Inside a spring roller lies a fixed shaft that carries the spring's reaction, 270 N mm at most, back to an end plate. The plate has a slot 12.3 x 2.9 mm, widening slightly inward and 16.6 mm long; its inner mouth is the datum. The roller's plug turns on the shaft in a 6.2 mm bore from 6.5 to 15 mm inward of the mouth, and the spring's anchor has a 6.5 mm bore with a 2 mm cross pin at 544 mm, and a disc at 535 to 537 mm that rests in the roller's tube and holds the shaft up. Between those two the shaft carries 280 g of spring and core, and may sag 1 mm at most. It mustn't slide out of place along its axis. During assembly the plate is held 8 mm further out and turned as a key to wind the spring, so it must still engage there. Yearly need: 20,000.

Sag decides the diameter. Over 525 mm, with its own weight, a 6 mm steel shaft sags about 0.6 mm; a 4 mm one would sag 2.4 mm. Torsion is minor: 16 x 270/(π x 6³) = 6.4 MPa in the round wire, and about 14 MPa in its flattened end.

I use soft C10C wire, cut to 572 mm, flattened at one end, cross drilled and zinc plated. Flattening keeps the wire's area, so 6 mm round becomes a tab of 11.8 x 2.4 mm, which fits the slot. The tab is 20 mm long and fills all but the innermost 1 mm of the slot. With the plate 8 mm out, 13 mm is still engaged.

The 7.2 mm flare between tab and round starts 1 mm inside the slot's mouth and ends just short of the plug's bore. It is too thick for one and too wide for the other, so it locates the shaft without a clip. The 2 mm hole is 565 mm from the tab's end.

CAD program (CadQuery, mm):

```python
"""Shaft; z = 0 is the tab's outer end, +z points inward, and the mouth of the plate's slot lies at z = 21."""

import cadquery as cq

LENGTH = 868
TUBE_L = 852
PLUG_L = 22
WEB = 2
SHAFT_D = 6
SHAFT_L = 572
TAB_L, TAB_W, TAB_T = 20, 1.96 * SHAFT_D, 0.4 * SHAFT_D
TAB_OUT = 6
TAB_END = -LENGTH / 2 - TAB_OUT
FREE_COILS = 347
WOUND_TURNS = 33
PITCH = 1.36
EYE_R = 2.6
COILS = FREE_COILS + WOUND_TURNS
SPRING_X = -TUBE_L / 2 + PLUG_L - WEB / 2 + EYE_R
ANCHOR_X = SPRING_X + COILS * PITCH + EYE_R - WEB / 2
CROSS_PIN_D, CROSS_PIN_AT = 2, 9
SHAFT_HOLE_AT = ANCHOR_X + CROSS_PIN_AT - TAB_END


def seat(d, start, end):
    """A parallel seat or bore along z."""
    return cq.Workplane("XY", origin=(0, 0, start)).circle(d / 2).extrude(end - start)


def cross_drilled(piece, z):
    """The piece with a hole for a spring pin, along y at height z."""
    pin = (
        cq.Workplane("XZ", origin=(0, 0, z))
        .circle(CROSS_PIN_D / 2)
        .extrude(SHAFT_D, both=True)
    )
    return piece.cut(pin)


# the flattened tab
tab = cq.Workplane("XY").rect(TAB_W, TAB_T).extrude(TAB_L)
neck = (
    cq.Workplane("XY", origin=(0, 0, TAB_L))
    .rect(TAB_W, TAB_T)
    .workplane(offset=1.2 * SHAFT_D)
    .circle(SHAFT_D / 2)
    .loft()
)
shaft = tab.union(neck).union(seat(SHAFT_D, TAB_L + 1.2 * SHAFT_D, SHAFT_L))

result = cross_drilled(shaft, SHAFT_HOLE_AT)
```
